Design the ring that turns with the shaft in a double-row, self-aligning roller bearing. Heights are from the middle plane.

1. The shaft is 55 k5, with a 64 mm shoulder and fillets up to 1.5 mm. The ring is 25 mm wide.
2. Each row has 18 barrel rollers, 12 mm across with a 45 mm profile radius. The line of contact leans 8 degrees and passes through the bearing's centre. The roller touches this ring 34.56 mm from that centre.
3. The roller's loaded flank spans heights of 0.8 to 8.8 mm.
4. A cage at each side is centred on this ring by a lip of 67.94 mm bore, straight from 9.55 to 10.55 mm. It needs 0.15 mm of play a side.
5. One roller can press with 17 kN. A thrust of 40 kN, either way, shifts the loaded row towards the middle.

Yearly need: 60,000.

The rollers need two hollow raceways, and thrust decides how these meet. Because the loaded row moves inwards, the crest between them is only 0.4 mm wide. Each raceway starts 0.2 mm from the middle, about 0.6 mm before the roller's flank.

The raceway's profile radius is 46.6 mm, a little over the barrel's 45 mm, so contact is close but not tight at the ends. At 9.1 mm it runs out into a cylindrical land 67.64 mm across, which is the lip's bore less 0.3 mm of play. There are no ribs, so a wheel can reach the whole profile.

The material is 100Cr6, forged, turned, hardened and ground, because 17 kN on one roller needs a hard raceway. Both raceways are ground in one holding to keep them true to each other. The thinnest wall is 6.3 mm, under the lands. The bore's 2 mm corners clear the shaft's fillet, and the lands end in 0.6 mm chamfers.

CAD program (OpenSCAD, mm):

```openscad
// Inner ring.

$fn = 180;

BORE = 55;
WIDTH = 25;
BORE_CORNER = 2;
LAND_CHAMFER = 0.6;
SPHERE_R = 46.6;  // outer raceway
RACE_END_Z = 9.1;  // where an inner raceway runs out into the land that centres the cage
CREST_WIDTH = 0.4;  // narrow, so that the rollers stay on the inner raceways under full thrust
ROLLER_D = 12;
CONTACT_ANGLE = 8;
CLEARANCE = 0.08;  // radial, ISO 5753-1 class C3, set by choosing the rollers' size group
HALF = WIDTH / 2;
INNER_R = SPHERE_R - CLEARANCE / 2 - ROLLER_D;
ARC_STEPS = 24;

// [r, z] at that distance from the centre of the sphere.
function on_contact_line(distance) =
    distance * [cos(CONTACT_ANGLE), sin(CONTACT_ANGLE)];

// [r, z] on the upper inner raceway, a hollow arc of the sphere's radius.
function inner_race(z) =
    let (centre = on_contact_line(INNER_R + SPHERE_R))
    [centre[0] - sqrt(pow(SPHERE_R, 2) - pow(z - centre[1], 2)), z];

LAND = 2 * inner_race(RACE_END_Z)[0];

// Upper half of the section, from the crest over the land to the bore.
upper = concat(
    [for (i = [0:ARC_STEPS])
        inner_race(CREST_WIDTH / 2 + (RACE_END_Z - CREST_WIDTH / 2) * i / ARC_STEPS)],
    [
        [LAND / 2, HALF - LAND_CHAMFER],
        [LAND / 2 - LAND_CHAMFER, HALF]
    ],
    [for (i = [0:ARC_STEPS])
        let (a = 90 + 90 * i / ARC_STEPS)
        [BORE / 2 + BORE_CORNER * (1 + cos(a)), HALF - BORE_CORNER * (1 - sin(a))]]
);

lower = [for (i = [len(upper) - 1:-1:0]) [upper[i][0], -upper[i][1]]];

rotate_extrude()
    polygon(concat(upper, lower));
```
